The top of a robot's column leans back over its highest tray, and this cover closes the side that faces the food. Take the corner K where the seam with the front cover begins to lean. The seam, 260 mm wide, rises upright to K, leans back 35 degrees, levels off 124 mm above K and ends about 132 mm behind it. A lower cover ends 52 mm below K. Four M4 standoffs end 15 mm behind the seam, 108 mm either side of the middle: two 34 mm below K, pointing level to the rear, and two 70 mm up the lean, square to it. Dishes 53 mm behind K reach 22 mm above it. It is wiped daily and carries no load. Make 2,000 a year.

The cover follows the seam's bent line, with a flat face 18 mm behind it. A 3 mm PC-ABS wall then rests on the standoffs, which end at 15 mm. Where the dishes stand, the face is still about 44 mm above K.

The mould opens square to the leaning part. The upright part then lies at 55 degrees to the pull and the level part at 35, so neither needs a slide. The lower pair of screws points 35 degrees away from the pull, so all four 4.5 mm holes are drilled afterwards in one jig.

The long edges are bevelled back towards the seam, 7.5 mm across and 6 mm deep, and the far end is closed. Inside corners have a 1.5 mm radius. The lower edge leaves a 0.3 mm seam.

The model, in CadQuery:

```python
"""Crest liner, drawn in its place on the robot, which faces -y: the origin lies on the floor, and K at (0, -228, 1108)."""

import math
import cadquery as cq

WALL = 3  # moulded covers
GAP = 0.3  # seam between two covers
SIDES = (1, -1)  # left, right
CLEAR = {3: 3.4, 4: 4.5, 5: 5.5, 6: 6.6}  # clearance holes by thread
SEAM_Y = 228
LINER_Y = 210
LINER_BEVEL = 8
COLUMN_HALF = 130
CREST_Z = 1056
LEAN = 35
KNEE_Z = 1108
CREST_SEAM_Z = 1232
CREST_TIP_Y = -96
CREST_SCREW_X, CREST_SCREW_Z, CREST_SCREW_UP = 108, 1074, 70

LEAN_SIN, LEAN_COS = math.sin(math.radians(LEAN)), math.cos(math.radians(LEAN))


def crest_line(start, end, radii=(45, 40)):
    """Side view of the seam, which rises from start, leans back at the knee, and levels off at the brow."""
    brow_y = -SEAM_Y + (CREST_SEAM_Z - KNEE_Z) * LEAN_SIN / LEAN_COS
    knee_run = radii[0] * math.tan(math.radians(LEAN / 2))
    brow_run = radii[1] * math.tan(math.radians((90 - LEAN) / 2))
    return (
        cq.Workplane("YZ")
        .moveTo(-SEAM_Y, start)
        .lineTo(-SEAM_Y, KNEE_Z - knee_run)
        .tangentArcPoint((-SEAM_Y + knee_run * LEAN_SIN, KNEE_Z + knee_run * LEAN_COS), relative=False)
        .lineTo(brow_y - brow_run * LEAN_SIN, CREST_SEAM_Z - brow_run * LEAN_COS)
        .tangentArcPoint((brow_y + brow_run, CREST_SEAM_Z), relative=False)
        .lineTo(end, CREST_SEAM_Z)
    )


def crest_liner_body(t):
    """The liner's outside, or the room inside it at a wall of t."""
    start = CREST_Z - 10 - t
    right = [
        (COLUMN_HALF, -SEAM_Y - 2 - 2 * t),
        (COLUMN_HALF - 0.5, -LINER_Y - 6),
        (COLUMN_HALF - LINER_BEVEL, -LINER_Y),
    ]
    shape = (
        cq.Workplane("XY", origin=(0, 0, start))
        .polyline(right + [(-x, y) for x, y in reversed(right)])
        .close()
    )
    if t:
        shape = shape.offset2D(-t)
    tip = (
        cq.Workplane("YZ")
        .polyline([
            (CREST_TIP_Y - 20, CREST_SEAM_Z - 60),
            (200, CREST_SEAM_Z - 60),
            (200, CREST_SEAM_Z + 60),
            (CREST_TIP_Y + 20, CREST_SEAM_Z + 60),
        ])
        .close()
        .extrude(400, both=True)
        .translate((0, -t * math.hypot(40, 120) / 120, 0))
    )
    return shape.sweep(crest_line(start, CREST_TIP_Y + 20), transition="transformed").cut(tip)


# all that lies behind and under the crest's seam
under = (
    crest_line(CREST_Z - 80, 100)
    .lineTo(100, CREST_Z - 80)
    .close()
    .offset2D(-GAP)
    .extrude(400, both=True)
)
behind_seam = under.solids().val()

# the room is rounded along its length and around its tip, so that the walls meet in a radius of half their thickness
room = crest_liner_body(WALL)
room = (
    room.edges()
    .filter(lambda e: abs(e.startPoint().x - e.endPoint().x) < 1e-3)
    .add(room.faces(">Y").edges())
    .filter(lambda e: behind_seam.isInside(e.positionAt(0.5)))
    .fillet(WALL / 2)
)
below = cq.Workplane(origin=(-300, -300, 900)).box(600, 300, CREST_Z + GAP - 900, centered=False)

liner = crest_liner_body(0).cut(room).cut(below).intersect(under)

KNEE = cq.Plane(origin=(0, -SEAM_Y, KNEE_Z), xDir=(1, 0, 0), normal=(0, -LEAN_COS, LEAN_SIN))  # the leaning part of the seam
lower_screws = (
    cq.Workplane("XZ")
    .workplane(offset=LINER_Y - 1)
    .pushPoints([(side * CREST_SCREW_X, CREST_SCREW_Z) for side in SIDES])
    .circle(CLEAR[4] / 2)
    .extrude(6)
)
upper_screws = (
    cq.Workplane(KNEE)
    .workplane(offset=LINER_Y - SEAM_Y - 1)
    .pushPoints([(side * CREST_SCREW_X, CREST_SCREW_UP) for side in SIDES])
    .circle(CLEAR[4] / 2)
    .extrude(6)
)

result = liner.cut(lower_screws).cut(upper_screws)
```
